Job: close one end of the bent bezel that frames a robot's operator screen, and keep the bezel from shifting sideways on its box.

Measured with x rearward and z up from the turning axis at floor level, the bezel's outer surface runs from (855, 937) down to a knee at (855, 702), bent to a 15 mm outer radius, and on to (783, 588). The bezel is 3 mm sheet and ends 0.5 mm outside the box's side. That side is flat, and runs forward from the bezel's inner face to x = 545.

There is no load beyond knocks from hands and tools. The edge is in plain sight. Each robot needs one at either end, so 24 a year.

Since only knocks load it, the cheek can be the same 3 mm S235 as the bezel, which makes the weld between them easy and the edges match. It is a flat laser-cut blank with no bends.

Its rear edge copies the bezel's outside, with the knee rounded to 15 mm, so the joint can be dressed flush. In front it ends in a straight upright edge at x = 772. At the top that laps the box's side by 80 mm, enough to hide the gap and guide the bezel as it is pushed on. Welded to the bezel's end, it clears the box's side by 0.5 mm. With one at each end, the bezel can shift by no more than that either way.

The part in CadQuery (millimetres):

```python
"""Bezel cheek."""

import math
import cadquery as cq

HOUSE_END = 545
BOX_T = 5
BOX_TOP = 1000
BOX_BACK = [(852, BOX_TOP - BOX_T), (852, 703), (660, 400), (HOUSE_END, 400)]
BEZEL_Z = (590, 937)
BEZEL_X = 772
BEZEL_T = 3


def bezel_path():
    """The corners of the box's back, moved out by the bezel's thickness."""
    (x0, z0), (x1, z1) = BOX_BACK[1:3]
    lean = math.atan2(x0 - x1, z0 - z1)  # of the lower run, from vertical
    foot_x = x0 + (x1 - x0) * (BEZEL_Z[0] - z0) / (z1 - z0)
    return [
        (x0 + BEZEL_T, BEZEL_Z[1]),
        (x0 + BEZEL_T, z0 - BEZEL_T * math.tan(lean / 2)),
        (foot_x + BEZEL_T * math.cos(lean), BEZEL_Z[0] - BEZEL_T * math.sin(lean)),
    ]


top, knee, foot = bezel_path()

result = (
    cq.Workplane("XZ")
    .polyline([top, knee, foot, (BEZEL_X, foot[1]), (BEZEL_X, top[1])])
    .close()
    .extrude(BEZEL_T / 2, both=True)
    .edges("|Y")
    .edges(">X")
    .edges("<Z")  # the knee
    .fillet(15)
)
```
